- An aerial-style stick on a cat toy's remote, for looks only. It must not hurt an eye.
- Datum: centre of the remote's round end, on the seam of its two halves; y toward the end, x to the side, in mm.
- End wall: outside radius 20.5, inside 19. Where the stick passes, at x 11 and parallel to y, the halves form a ⌀3 hole.
- Inside, a circuit board with a round end of radius 17.4 about y −1 must stay free.
- The stick ends 40 to 60 beyond the remote's end.
- A cat may tug at it with 5 N; it must not come out or break in a bag.
- 200,000 a year.

Eyes and bags both ask for something that bends, so the stick is moulded in TPE, 4 mm thick, with a rounded tip. It ends 48 mm beyond the remote.

The halves close round it, so it can hold itself without glue or a screw. A 3 mm neck fills the hole. Outside, the full thickness forms a shoulder against the wall; inside sits a collar 5.6 mm across and 1.5 mm thick. A 5 N tug puts 5 / 7.1 = 0.7 MPa on the neck, and the collar overlaps the hole by 1.3 mm all round.

The wall is curved and the stick passes it off centre, so shoulder and collar follow the wall's radii; flat faces would touch on one side only. That also keeps the stick from turning. The collar's inner face ends at radius 17.4 and clears the board. The mould parts along the stick's axis, and the gate is on the collar, out of sight.

CAD program (FreeCAD, mm):

```python
"""Remote rod. Its neck lies in the wall, between a shoulder outside and a collar inside.

The origin is the middle of the remote's back face; the brief's datum lies at (0, 13, 7.5)."""

import FreeCAD as App
import Part
from FreeCAD import Vector

WALL = 1.5
REMOTE_W = 41
REMOTE_L = 67
REMOTE_T = 15.2
REMOTE_SEAM_Z = 7.5
PAD_Y = (REMOTE_L - REMOTE_W) / 2
ROD_X, ROD_D, ROD_L = 11, 4, 48
ROD_NECK_D, ROD_COLLAR_D = 3, 5.6
ROD_START = Vector(ROD_X, PAD_Y, REMOTE_SEAM_Z)
ROD_AXIS = Vector(0, 1, 0)


def remote_end(radius):
    """Upright cylinder about the centre of the remote's round end."""
    base = Vector(0, PAD_Y, REMOTE_SEAM_Z - REMOTE_T / 2)
    return Part.makeCylinder(radius, REMOTE_T, base)


outer, inner = REMOTE_W / 2, REMOTE_W / 2 - WALL - 0.1
collar = Part.makeCylinder(ROD_COLLAR_D / 2, outer, ROD_START, ROD_AXIS)
collar = collar.common(remote_end(inner))

rod = Part.makeCylinder(ROD_D / 2, outer + ROD_L, ROD_START, ROD_AXIS)
tip_y = PAD_Y + outer + ROD_L
tip_edges = [e for e in rod.Edges if abs(e.CenterOfMass.y - tip_y) < 0.01]
rod = rod.makeFillet(ROD_D / 2 - 0.3, tip_edges)
rod = rod.cut(remote_end(outer))
neck = Part.makeCylinder(ROD_NECK_D / 2, outer + 1, ROD_START, ROD_AXIS)
rod = rod.fuse(neck).removeSplitter()
rod = rod.fuse(collar).removeSplitter()
rod = rod.cut(remote_end(inner - WALL))

result = rod.removeSplitter()
Part.show(result)
```
